Along each side of a field robot runs one lower frame member. It joins the front and rear wheel units and carries equipment between them.

All x positions are from its middle.

- Each end goes into a 40.2 mm round socket, which is slit and pinched onto it by an M8 screw. A second tube, 150 mm above, keeps the socket from tilting. The sockets' floors are at x ±702, and an M8 cross bolt passes at x ±681.
- Frame clamps with a 40 mm bore hold it from x ±457 to ±577. Each has an 8 mm dowel at ±517 that must set the member along and about its axis. Dowels and bolts are horizontal.
- A 35 kg battery box hangs at x ±300.
- Payload: 1,000 N, at worst in the middle; bumps can double all loads.
- Each wheel adds 1.25 kN across the member, over 85 mm between clamp and socket.
- Outdoors, bare of paint in the sockets.
- 100 a year.

The sockets and clamps call for a 40 mm round, 1,404 mm long. What is left to choose is wall and alloy.

The span between clamps is 914 mm. Payload at its middle gives 229 N m and the battery adds 27. A 4 mm wall has a section modulus of 3,710 mm³, so the stress is 69 MPa, and 138 when a bump doubles it. 6061-T6 yields at 240. A 2 mm wall would reach 237 MPa in the same bump, with no margin left. The wheel's share bends the short end by only 53 N m, or 14 MPa.

Drawn tube is true enough for the sockets as bought, so it is only sawn, cross-drilled and anodised. All four holes are drilled in one jig: 8.1 mm at ±517 for the dowels and 9 mm at ±681 for the bolts. Once the dowels are home, the bolt holes line up with the sockets'.

CAD program (build123d, mm):

```python
"""Side tube."""

from build123d import *

WHEELBASE = 1520
MODULE_BACK = -52
TUBE_D = 40
TUBE_T = 4
MOUNT_FLOOR = 6
MOUNT_PIN = 27
TUBE_END = WHEELBASE / 2 + MODULE_BACK - MOUNT_FLOOR
PIN_X = WHEELBASE / 2 + MODULE_BACK - MOUNT_PIN
HOOP_X = 516
HOOP_W = 40
HOOP_T = 3
TONGUE_W = 32
NODE_X = HOOP_X + (HOOP_W - 2 * HOOP_T - TONGUE_W) / 2
CLEAR = {3: 3.4, 4: 4.5, 5: 5.5, 6: 6.6, 8: 9, 12: 13}  # ISO 273 clearance holes
DOWEL_D = 8
DOWN = (Align.CENTER, Align.CENTER, Align.MAX)
SUB = Mode.SUBTRACT


def spots(place, points, z=0):
    """Places at points of a face."""
    return [place * Pos(x, y, z) for x, y in points]


def on_arch(x, station, radius):
    """A place at a radius from a line along x, its z pointing outward; station is the line's height and the angle up from -Y."""
    return Pos(x, 0, station[0]) * Rot(90 - station[1], 0, 0) * Pos(0, 0, radius)


def wall(radius):
    """A place on the tube's -Y side, at a radius from its axis: x along the tube, y up, z outward."""
    return on_arch(0, (0, 0), radius)


def drill(places, d, depth):
    """Holes that go down from each place."""
    with Locations(*places):
        Cylinder(d / 2, depth, align=DOWN, mode=SUB)


TUBE_DOWEL_HOLE = DOWEL_D + 0.1
x0 = -TUBE_END
x1 = TUBE_END
dowels = (-NODE_X, NODE_X)
bolts = (-PIN_X, PIN_X)

with BuildPart() as tube:
    with BuildSketch(Plane.YZ.offset(x0)):
        Circle(TUBE_D / 2)
        Circle(TUBE_D / 2 - TUBE_T, mode=SUB)
    extrude(amount=x1 - x0)
    drill(spots(wall(TUBE_D / 2), [(x, 0) for x in dowels]), TUBE_DOWEL_HOLE, TUBE_D)
    drill(spots(wall(TUBE_D / 2), [(x, 0) for x in bolts]), CLEAR[8], TUBE_D)

result = tube.part
```
